- Lifts one corner of a 107 g quadcopter; turns clockwise seen from above.
- Heights run from the aircraft's feet, radii from the rotor axis, in mm.
- Motor shaft: plain, 1.0 diameter, its end at z = 30.4. It must drive the propeller without a screw, and the propeller must pull off for repair.
- Below: motor cap up to z = 26.4, struts up to z = 26.7.
- Around: duct wall at radius 28.9 at its closest.
- Above: guard from z = 37.3.
- Hover: 28 g of thrust at about 24,200 rpm. Full throttle: 45 g at 30,600 rpm, with 2.15 mN m on the shaft; up to 3 mN m when running up or blocked.
- It hits furniture and fingers now and then, indoors and out.
- 400,000 a year.

Thrust at low power wants the largest disc the duct allows. Three blades reach a radius of 27.4 mm, which leaves 1.5 mm to the wall at its closest. I mould it in PP, which is light and bends when it strikes something.

The blade angle falls from 21 degrees at 9 mm radius to 15 degrees at 18 mm, since the outer parts move faster. Sections are 0.84 and 0.77 mm thick there (0.9 and 0.8 mm measured along the rotor axis, as in the program) and thin to between 0.3 and 0.4 mm at their edges.

The hub starts at z = 27, clear of cap and struts. Its blind bore is 3.4 mm deep and seats on the shaft's end, which fixes the height. Three flats, 0.91 mm across their inscribed circle, grip the 1.0 mm shaft. At the motor's limit they must pass 3 / 0.5 = 6 N at the shaft's surface; that grip is to be tested. Between the flats the bore is 1.06 mm, so the plastic has somewhere to go.

CAD program (CadQuery, mm):

```python
"""Propeller CW."""

import math
import cadquery as cq

SIDES = (1, -1)
SHAFT_L = 5
MOTOR_TOP = 25.4
HUB_Z, HUB_TOP, HUB_R, HUB_TOP_R, DIMPLE_D, DIMPLE_DEPTH = 27, 32.6, 3.1, 2.6, 1.6, 1.2
HUB_BORE, HUB_GRIP = 1.06, 0.91  # a blind bore seats on the end of the 1 mm shaft, and three flats in it grip
BLADES, BLADE_Z, BLADE_MID, CAMBER, BLADE_EDGE = 3, 29.9, -2.4, 0.012, 0.2
BLADE = [(0.5, 24, -4.4, 1.8, 1.0), (9, 21, -7.6, 1.8, 0.9), (18, 15, -6.6, 2, 0.8), (29, 10, -2.4, 2.3, 0.7)]  # (radius, blade angle, y of both edges, thickness)
LEADING_EDGE = [(1.2, -2.2), (4.5, -5.3), (10, -7.1), (17, -6.2), (23.2, -3.9), (26.7, -1.5), (27.4, 0.3), (26, 1.6)]
TRAILING_EDGE = [(26, 1.6), (20, 1.6), (10, 1.1), (1.2, 1.4)]


def camber_line(angle, front, back):
    """Three points of a blade's middle surface, in y and z."""
    return [(y, BLADE_Z - (y - BLADE_MID) * math.tan(math.radians(angle)) - CAMBER * (y - BLADE_MID) ** 2) for y in (front, (front + back) / 2, back)]


def blade_foil():
    """The twisted aerofoil that a blade is cut from: it thins toward both edges."""
    sections = []
    for radius, angle, front, back, thickness in BLADE:
        upper, lower = [[(y, z + s * t / 2) for (y, z), t in zip(camber_line(angle, front, back), (BLADE_EDGE, thickness, BLADE_EDGE))] for s in SIDES]
        section = (
            cq.Workplane("YZ", origin=(radius, 0, 0))
            .moveTo(*upper[0])
            .threePointArc(upper[1], upper[2])
            .lineTo(*lower[2])
            .threePointArc(lower[1], lower[0])
            .close()
        )
        sections.append(section.val())
    return cq.Workplane(obj=cq.Solid.makeLoft(sections))


def propeller():
    """Turns clockwise, seen from above."""
    blade = (
        cq.Workplane("XY", origin=(0, 0, HUB_Z))
        .moveTo(*LEADING_EDGE[0])
        .spline(LEADING_EDGE[1:], includeCurrent=True)
        .spline(TRAILING_EDGE[1:], includeCurrent=True)
        .close()
        .extrude(HUB_TOP - HUB_Z)
        .intersect(blade_foil())
    )
    dimple = HUB_TOP - DIMPLE_DEPTH
    prop = (
        cq.Workplane("XZ")
        .polyline([
            (HUB_BORE / 2 + 0.3, HUB_Z), (HUB_R - 0.4, HUB_Z), (HUB_R, BLADE_Z - 2.2), (HUB_R, BLADE_Z + 1), (HUB_TOP_R + 0.2, HUB_TOP - 0.3), (HUB_TOP_R - 0.1, HUB_TOP),
            (DIMPLE_D / 2, HUB_TOP), (DIMPLE_D / 2 - 0.1, dimple), (0, dimple), (0, HUB_Z + 0.45), (HUB_GRIP / 2 - 0.1, HUB_Z + 0.45),
        ])
        .close()
        .revolve(360, (0, 0, 0), (0, 1, 0))
    )
    for i in range(BLADES):
        prop = prop.union(blade.rotate((0, 0, 0), (0, 0, 1), i * 360 / BLADES))

    bore_depth = MOTOR_TOP + SHAFT_L - HUB_Z
    base = cq.Workplane("XY", origin=(0, 0, HUB_Z))
    grip = base.polygon(BLADES, HUB_GRIP / math.cos(math.pi / BLADES)).extrude(bore_depth)
    bore = base.circle(HUB_BORE / 2).extrude(bore_depth).intersect(grip)
    return prop.cut(bore)


result = propeller()
```
